A 5 t hand hoist lifts on two falls of round-link chain (10 mm wire, 30 mm pitch, 33 mm wide), and this sheave pulls one of them with 24.5 kN, driven by a gear train sized for 940 N·m. Along its axis from the chain's plane, roller cages 45 x 50 x 13 mm stand at 22 to 35 mm on both sides, a brake hub turns at −37.5 mm, the load gear (40.2 mm bore, four 9.8 mm keys that start at 42.5 mm and reach in to 16.15 mm radius) starts at 37 mm with its 40 mm circlip at 67 mm, and other gears pass at 72.5 mm. A 20 mm shaft runs through it in a 26 x 16 mm needle bearing at the brake end and a 23 x 15 mm bush before its 25 mm collar at 50 mm, while a 9 mm wide stripper reaches in to 22 mm radius; 3,000 a year.

Four pockets take in 8 × 30 = 240 mm of chain a turn, so the torque is 24.5 kN × 240 / 2π = 937 N·m. Five would need 1,170 N·m, more than the gears are sized for. With three, the upright links would come within 12.4 mm of the axis, 1.9 mm from the shaft's 21 mm tunnel.

The sheave is forged in 20MnCr5 with its pockets, then turned, case-hardened and ground, as chain and rollers run directly on it. Pockets are 33.5 mm wide, and their ends flare so that links swing in and out. The 12.5 mm groove takes the upright links; its 41 mm floor leaves the stripper 1.5 mm.

Beyond the 45 mm journals, a 40 mm end with four 10 mm flutes carries the gear. Counting only the 32 mm core round the 23 mm bush seat, torsion there is about 200 MPa. The end stops at 71.5 mm, clear of the passing gears.

The model, in build123d:

```python
"""Load sheave."""

import math
from build123d import *

CUP_PRESS = 0.02
LOAD_CHAIN = (10, 30, 33, 4)  # EN 818-7, 10 x 30
SHEAVE_D, SHEAVE_W, GROOVE_D, GROOVE_W, GROOVE_FLARE = 90, 43, 41, 12.5, 1.5
LOAD_POCKET = (45, 33.5, 52, 6, 4)
JOURNAL = 45
SHEAVE_END = 37
SPLINE_D, FLUTES, FLUTE_W, FLUTE_FLOOR, SPLINE_END = 40, 4, 10, 16, 71.5
SHAFT_BEARING, SHAFT_BUSH = (20, 26, 16), (20, 23, 15)  # HK2016 and an ISO 3547 wrapped bush
CLIP_Z = 67
COLLAR_D = 25
COLLAR_Z = 50


def turned(outline, bore=0):
    """A round piece about z from its outline (r, z)."""
    with BuildPart() as piece:
        with BuildSketch(Plane.XZ):
            Polygon((bore / 2, outline[0][1]), *outline, (bore / 2, outline[-1][1]), align=None)
        revolve()
    return piece.part


def bored(outline, bore):
    """A round piece from the outlines (r, z) of its outside and its bore."""
    with BuildPart() as piece:
        add(turned(outline))
        add(turned(bore), mode=Mode.SUBTRACT)
    return piece.part


def lead_in(diameter, mouth, inward):
    return [(diameter / 2 + 0.4, mouth), (diameter / 2, mouth + inward)]


def ring(bore, diameter, z0, z1):
    return turned([(diameter / 2, z0), (diameter / 2, z1)], bore)


def seat_radius(chain):
    """From a pocket wheel's axis to the middle of a link that lies flat."""
    wire, pitch, _, pockets = chain
    half = math.pi / pockets
    return ((pitch + wire) * math.cos(half) + pitch - wire) / 2 / math.sin(half)


def pockets(chain, size):
    """Their ends flare, so that a flat link swings in and out past the teeth."""
    (wire, _, _, count), (length, width, end_flare, side_flare, corner) = chain, size
    with BuildPart() as pocket:
        for height in (0, 2.5 * wire):
            with BuildSketch(Plane.YZ.offset(seat_radius(chain) - wire / 2 - 0.03 + height)):
                SlotOverall(length + 2 * height * math.tan(math.radians(end_flare)), width + 2 * height * math.tan(math.radians(side_flare)))
        loft(ruled=True)
        fillet(pocket.edges().group_by(Axis.X)[0], corner)
    return [Rot(0, 0, 360 * k / count) * pocket.part for k in range(count)]


RIM_HALF = [(GROOVE_D / 2, GROOVE_W / 2), (SHEAVE_D / 2 - 2 * GROOVE_FLARE, GROOVE_W / 2), (SHEAVE_D / 2, GROOVE_W / 2 + GROOVE_FLARE),
            (SHEAVE_D / 2, SHEAVE_W / 2 - 1), (SHEAVE_D / 2 - 1, SHEAVE_W / 2)]
SHEAVE_RIM = [(r, -z) for r, z in reversed(RIM_HALF)] + RIM_HALF
CLIP_GROOVE, CLIP_SLOT = 37.5, 1.85  # DIN 471, 40 x 1.75
BRAKE_JOURNAL = [(JOURNAL / 2 - 0.5, -SHEAVE_END), (JOURNAL / 2, -SHEAVE_END + 0.8), (JOURNAL / 2, -SHEAVE_W / 2)]
GEAR_JOURNAL = [(JOURNAL / 2, SHEAVE_W / 2), (JOURNAL / 2, SHEAVE_END - 0.8), (JOURNAL / 2 - 0.5, SHEAVE_END), (SPLINE_D / 2, SHEAVE_END),
                (SPLINE_D / 2, SPLINE_END - 0.6), (SPLINE_D / 2 - 0.6, SPLINE_END)]
SHAFT_ROOM, NEEDLE_SEAT = 21, SHAFT_BEARING[1] - CUP_PRESS
NEEDLE_SEAT_END, BUSH_SEAT_END = -SHEAVE_END + SHAFT_BEARING[2] + 1, COLLAR_Z - SHAFT_BUSH[2] - 1
BRAKE_BORE = [*lead_in(NEEDLE_SEAT, -SHEAVE_END, 1), (NEEDLE_SEAT / 2, NEEDLE_SEAT_END), (SHAFT_ROOM / 2, NEEDLE_SEAT_END)]
GEAR_BORE = [(SHAFT_ROOM / 2, BUSH_SEAT_END), (SHAFT_BUSH[1] / 2, BUSH_SEAT_END), *lead_in(SHAFT_BUSH[1], COLLAR_Z, -1)[::-1],
             (COLLAR_D / 2 + 0.4, COLLAR_Z), (COLLAR_D / 2 + 0.4, SPLINE_END)]
FLUTE_START = SHEAVE_END + 0.5 + FLUTE_W / 2

with BuildPart() as flute:
    with BuildSketch(Plane.YZ.offset(FLUTE_FLOOR)):
        with Locations((0, SPLINE_END)):
            SlotCenterToCenter(2 * (SPLINE_END - FLUTE_START), FLUTE_W, rotation=90)
    extrude(amount=10)
with BuildPart() as sheave:
    add(bored(BRAKE_JOURNAL + SHEAVE_RIM + GEAR_JOURNAL, BRAKE_BORE + GEAR_BORE))
    add(ring(CLIP_GROOVE, JOURNAL, CLIP_Z, CLIP_Z + CLIP_SLOT), mode=Mode.SUBTRACT)
    add(pockets(LOAD_CHAIN, LOAD_POCKET), mode=Mode.SUBTRACT)
    with PolarLocations(0, FLUTES):
        add(flute.part, mode=Mode.SUBTRACT)

result = sheave.part
```
